Design the ring that closes the top of a camera head's pan drum and holds the upper bearing. Heights count from the ring's flat top face.

The bearing is 50 x 65 x 7 mm; its top lies 0.5 mm below that face, and its outer ring must be held from below. The drum is 95 mm outside and bored 85.05 mm. Its end face lies at -14 mm, with sixteen M2.5 threads on a 90 mm circle. The motor's windings begin at -20 mm. A rotor sleeve, 53.5 mm across, turns in the middle.

Above the bearing turns the shaft's flange, 74 mm across, with its underside at +3.5 mm; inside it a boss, 64 mm across, comes down to +0.5 mm. Rain runs off that flange and must not reach the bearing. In a 1 g stop the bearing pushes sideways with 650 N. 20 a year; weight matters.

All the faces that matter are round and share one axis, so the ring is turned from 6061. Bearing seat and drum spigot can then run true to each other.

Rain is dealt with by a dam: a collar, 65 to 69 mm across, that stands 3 mm above the top face. The shaft's flange passes 0.5 mm over it and reaches 2.5 mm beyond it, so water drips outside the dam. The boss turns inside with 0.5 mm of play.

The bearing sits in a 65 mm bore on a lip 1.5 mm thick, open to 62 mm, so the lip meets only the outer ring. A spigot 85 mm across enters the drum by 5 mm and takes the 650 N, rather than the screws. It ends 1 mm short of the windings.

Below the lip the bore widens to 77 mm. That removes 16 cm³, or 44 g. Sixteen 2.9 mm holes match the drum's threads.

CAD program (FreeCAD, mm):

```python
"""Pan ring."""

import math
import FreeCAD as App
import Part
from FreeCAD import Vector

LEAD = 0.5  # lead-in chamfer
CLEAR = {2.5: 2.9, 3: 3.4, 4: 4.5, 5: 5.5}
BEARING_50 = dict(bore=50, od=65)
BEARING_WIDE, BEARING_SUNK, LIP = 7, 0.5, 1.5
PAN_MOTOR = dict(od=85, stack=23, length=34)
WINDING_ROOM = 1
PAN = dict(drum=95, ring_d=95, ring_t=14, screws=16, motor=PAN_MOTOR, stack_at=25.5, bearing=BEARING_50)
DAM_HIGH = 3
DAM_WALL = 2


def polar(r, angle):
    return r * math.cos(math.radians(angle)), r * math.sin(math.radians(angle))


def circle_of(d, count, start=0):
    return [polar(d / 2, start + 360 * k / count) for k in range(count)]


def half_section(*corners):
    """The section of a turned piece from corners (diameter, z) or (diameter, z, chamfer)."""
    points = [Vector(c[0] / 2, 0, c[1]) for c in corners]
    outline = []
    for k, (c, p) in enumerate(zip(corners, points)):
        sides = (points[k - 1], points[(k + 1) % len(points)])
        outline += [p + (q - p).normalize() * c[2] for q in sides] if len(c) > 2 else [p]
    return Part.Face(Part.makePolygon(outline + outline[:1]))


def ring_holes(j):
    return circle_of((j["drum"] + j["motor"]["od"]) / 2, j["screws"], 180 / j["screws"])


BEARING_FOOT = BEARING_SUNK + BEARING_WIDE


def ring_section(j):
    motor, od = j["motor"], j["bearing"]["od"]
    back = j["stack_at"] - (motor["length"] - motor["stack"]) / 2 - WINDING_ROOM
    recess = [(motor["od"] - 8, -back), (motor["od"] - 8, -BEARING_FOOT - LIP)]
    mouth = [(od, DAM_HIGH, 0.3), (od + 2 * DAM_WALL, DAM_HIGH, 0.3), (od + 2 * DAM_WALL, 0)]
    return half_section(*mouth, (j["ring_d"], 0, 0.3), (j["ring_d"], -j["ring_t"]),
                        (motor["od"], -j["ring_t"]), (motor["od"], -back, LEAD), *recess,
                        (od - 2 * LIP, -BEARING_FOOT - LIP), (od - 2 * LIP, -BEARING_FOOT), (od, -BEARING_FOOT))


def ring_drilling(j):
    return [Part.makeCylinder(CLEAR[2.5] / 2, j["ring_t"], Vector(x, y, 0), Vector(0, 0, -1))
            for x, y in ring_holes(j)]


j = PAN

ring = ring_section(j).revolve(Vector(0, 0, 0), Vector(0, 0, 1), 360)
ring = ring.cut(ring_drilling(j))

result = ring
Part.show(result)
```
